Gripper fingers bend a little when they close on a microplate. Each needs a tip that aligns itself, so that both its rubber pads press.

Datum: the tip's pivot axis, which is vertical, at the mid-height of the finger's tongue.

- Tongue: 3 mm thick, reaching 22 mm from the axis toward the finger's end and 22.5 mm toward its root, where a shoulder rises and the finger is 5 mm thick. It runs from 2.5 mm on the plate's side of the axis to 2.5 mm on the other. It has a 2.1 mm hole on the axis.
- Pivot: a 2 × 8 mm dowel pin, which must stay in the tip.
- Two pads, 8 × 7 × 1.5 mm, are glued 34 mm apart; their backs lie 5.5 mm from the axis.
- Swing: at least 1 degree either way, with a stop. The tip may not droop along its length.
- Grip: 11 N, shared by the pads.
- Make 300 a year.

To align itself the tip must turn about the upright axis and no other. A slot 3.08 mm high takes the 3 mm tongue along the full 44 mm. The 0.08 mm of play allows about 0.1 degree of droop.

The slot's floor lies 3 mm from the axis, 0.5 mm from the tongue. The grip takes up the pin's play in the tongue's 2.1 mm hole and brings the floor 0.05 mm nearer. The tip then swings 0.45 / 22 = 1.2 degrees either way and stops against the tongue.

Between slot and pads is a web 2.5 mm thick. Each pad pushes 5.5 N at 17 mm from the axis; the web alone would see about 10 N/mm².

The body is 44 × 8 × 9 mm, milled from 6061-T6. It is 9 mm high so that a cheek of nearly 3 mm stands above and below the tongue. Both cheeks grip the pin in a 1.98 mm hole, reamed before the slot is cut so that the two halves stay in line.

The part in FreeCAD (millimetres):

```python
"""Rocker. A finger's tip. It swings on a pin at the grip point, so that both of its pads press alike however the finger bends.
The pivot is the z axis, and the plate lies toward -y. The datum, at the tongue's mid-height, is at z = -53.5."""

import FreeCAD as App
import Part
from FreeCAD import Vector

PLAY = 0.04
PRESS = 0.02
FINGER_W = 8
FINGER_Z = (-55, -50)
TIP_Z = (-58, -49)
ROCKER_L = 44
ROCKER_WEB, ROCKER_GAP, ROCKER_PIN, TONGUE_T = 2.5, 0.5, (2, 8), 3

PIN_Y = (ROCKER_WEB + ROCKER_GAP + FINGER_W) / 2  # from a rocker's face to its pin
TIP_H = TIP_Z[1] - TIP_Z[0]


def rocker_slot():
    y0 = ROCKER_WEB - PIN_Y
    corner = Vector(-ROCKER_L, y0, FINGER_Z[0] - PLAY)
    return Part.makeBox(2 * ROCKER_L, FINGER_W - y0, TONGUE_T + 2 * PLAY, corner)


rocker = Part.makeBox(ROCKER_L, FINGER_W, TIP_H, Vector(-ROCKER_L / 2, -PIN_Y, TIP_Z[0]))
rocker = rocker.makeFillet(1, [e for e in rocker.Edges if e.BoundBox.ZLength > TIP_H / 2])
pin_hole = Part.makeCylinder((ROCKER_PIN[0] - PRESS) / 2, TIP_H, Vector(0, 0, TIP_Z[0]))
rocker = rocker.cut(pin_hole).cut(rocker_slot())

result = rocker.removeSplitter()
Part.show(result)
```
